A servo motor carries its encoder on the rear face of its housing. We need the cover that keeps dust and water off it (IP65) and carries the signal lead's outlet. Measure from that rear face, backward, and from the shaft axis.

- Housing: four M1.6 threads at x ±17.8, y ±10.2 mm. A 33 x 1 O-ring lies on the face.
- Encoder: 33 mm across as far as 2 mm back, 32.6 mm over its screw heads as far as 3.6 mm, 32.2 mm as far as 3.8 mm, 31.8 mm as far as 13 mm, 31.4 mm as far as 15.6 mm; its plug reaches 16.9 mm.
- Outlet: underneath, on a flat 21.7 mm below the axis. Its footprint is 18 mm wide, from 2.5 to 17.8 mm back. Two M2 screws stand 13 mm back, 7 mm either side of the middle, and need 3 mm of thread that doesn't pierce the wall.
- A plug end of 4.5 x 2.7 mm, with fifteen 0.7 mm cores beside it, must pass in under the outlet.
- Room behind the face: 34 mm. Body temperature: 96 °C.
- Quantity: 20,000 a year.

The cover needs a flat sealing mouth, a flat outlet seat and blind threads, at 96 °C. An A380 die casting gives the shape in one piece; mouth, seat, window, screw holes and threads are machined, and the outside is painted.

It is 20 mm long with a 1.8 mm end wall, which leaves 18.2 mm inside for a plug that reaches 16.9 mm. The inside starts at 16.6 mm radius and drafts by 1.5 degrees, so it still clears the encoder at 15.6 mm, and the encoder's screw heads, 3.6 mm back, by 0.2 mm. A recess 0.8 mm deep at the mouth squeezes the 1 mm O-ring by 20% and lets metal meet metal.

The screws lie 20.5 mm from the axis, outside the 18.8 mm barrel, so only two low ears, 2.5 mm thick, reach out to them. The heads just clear the barrel.

A pad 19 mm wide thickens the underside. The outlet's threads end blind in it, and a rounded 9 x 7 mm window passes the plug end first.

The model, in build123d:

```python
"""Encoder cap. z = 0 is the housing's rear face, and the cap runs backward from it along -z; the outlet's side is -y."""

import math
from build123d import *

SQUARE, EDGE_R, BLEND_R = 40, 0.8, 0.5
CAP_L = 20
CORE_DRAFT = 3
SEAL_DEPTH = 0.8
PAD_HALF = 9.5
CAP_R, CAP_DRAFT, CAP_EDGE_R, CAP_FLANGE_T = 18.8, 1, 1.5, 2.5
CAP_EAR_X, CAP_EAR_HALF, CAP_PAD_Y = 19.4, 11.7, 21.7
CAP_SCREW_X, CAP_SCREW_Y = 17.8, 10.2
CAP_INNER_R, CAP_INNER_DRAFT, CAP_END_T, CAP_RECESS_R = 16.6, 1.5, 1.8, 17.8
FEEDBACK_OUTLET_AT = 13
FEEDBACK_WINDOW, FEEDBACK_WINDOW_X = (9, 7), 1  # passes the lead's plug end first, 4.5 x 2.7 with its cores laid beside it
OUTLET_SCREW_Y = 7
CLEARANCE = {1.6: 1.8, 2: 2.3, 2.5: 2.9}
PITCH = {1.6: 0.35, 2: 0.4, 2.5: 0.45, 3: 0.5}
TAP_DEPTH = {1.6: 4.2, 2: 4.8}  # blind holes
OUTLET_THREAD = (3, 3.6)  # tapped and drilled depth: the outlets' screws don't pierce the wall
UP = (Align.CENTER, Align.CENTER, Align.MIN)


def slope(length, degrees):
    return length * math.tan(math.radians(degrees))


def turned(*points):
    """Half a section through the axis, from (radius, z) points."""
    with BuildSketch(Plane.XZ) as section:
        Polygon(*points, align=None)
    return section.sketch


def tap_drill_depth(d):
    return TAP_DEPTH[d] + 2 * PITCH[d]


def blind_thread(d, depths=None):
    """A tapped blind hole with its drill point, from z = 0 downward."""
    core, (tapped, deep) = (d - PITCH[d]) / 2, depths or (TAP_DEPTH[d], tap_drill_depth(d))
    with BuildPart() as hole:
        revolve(turned((0, 0), (d / 2, 0), (d / 2, -tapped), (core, -tapped), (core, -deep), (0, -deep - slope(core, 20))), Axis.Z)
    return hole.part


CAP_SCREWS = [(sx * CAP_SCREW_X, sy * CAP_SCREW_Y) for sx in (-1, 1) for sy in (-1, 1)]


def underside(y, z):
    """A plane on the face that carries an outlet: x toward the shaft's tip, z away from the motor."""
    return Plane(origin=(0, -y, z), x_dir=(0, 0, 1), z_dir=(0, -1, 0))


def cap_outside(pad_y=CAP_PAD_Y, pad_lean=0):
    """Barrel, ears and outlet pad."""
    with BuildPart() as cap:
        with BuildSketch() as barrel:
            Circle(CAP_R)
            Rectangle(2 * PAD_HALF, pad_y + 1, align=(Align.CENTER, Align.MAX))
            fillet([v for v in barrel.vertices() if -pad_y < v.Y < -1], CAP_EDGE_R)
        extrude(amount=-CAP_L, taper=CAP_DRAFT)
        fillet(cap.edges().group_by(Axis.Z)[0].filter_by(lambda e: e.center().Y > -pad_y), CAP_EDGE_R)
        with BuildSketch(Plane.YZ):
            Polygon((-pad_y, 0), (pad_lean - pad_y, -CAP_L), (-SQUARE, -CAP_L), (-SQUARE, 0), align=None)
        extrude(amount=SQUARE, both=True, mode=Mode.SUBTRACT)
        with BuildSketch():
            RectangleRounded(2 * CAP_EAR_X, 2 * CAP_EAR_HALF, EDGE_R)
        extrude(amount=-CAP_FLANGE_T, taper=CAP_DRAFT)
        fillet(cap.edges().filter_by_position(Axis.Z, -CAP_FLANGE_T - 0.01, -CAP_FLANGE_T + 0.01).filter_by(lambda e: math.hypot(e.center().X, e.center().Y) > CAP_R), BLEND_R)
    return cap.part


def cap_inside():
    deep = CAP_L - CAP_END_T
    with BuildSketch(Plane.XZ) as section:
        Polygon((0, 0), (CAP_RECESS_R, 0), (CAP_RECESS_R - slope(SEAL_DEPTH, CORE_DRAFT), -SEAL_DEPTH), (CAP_INNER_R, -SEAL_DEPTH),
                (CAP_INNER_R - slope(deep, CAP_INNER_DRAFT), -deep), (0, -deep), align=None)
        fillet(section.vertices().group_by(Axis.Y)[0].sort_by(Axis.X)[-1], EDGE_R)
    return section.sketch


with BuildPart() as cap:
    add(cap_outside())
    revolve(cap_inside(), Axis.Z, mode=Mode.SUBTRACT)
    with Locations(*[(x, y, -CAP_FLANGE_T) for x, y in CAP_SCREWS]):
        Cylinder(CLEARANCE[1.6] / 2, CAP_FLANGE_T, align=UP, mode=Mode.SUBTRACT)
    with BuildSketch(underside(CAP_PAD_Y, -FEEDBACK_OUTLET_AT)):
        with Locations((FEEDBACK_WINDOW_X, 0)):
            SlotOverall(*FEEDBACK_WINDOW)
    extrude(amount=-SQUARE / 4, mode=Mode.SUBTRACT)
    with Locations(underside(CAP_PAD_Y, -FEEDBACK_OUTLET_AT)), Locations((0, -OUTLET_SCREW_Y), (0, OUTLET_SCREW_Y)):
        add(blind_thread(2, OUTLET_THREAD), mode=Mode.SUBTRACT)

result = cap.part
```
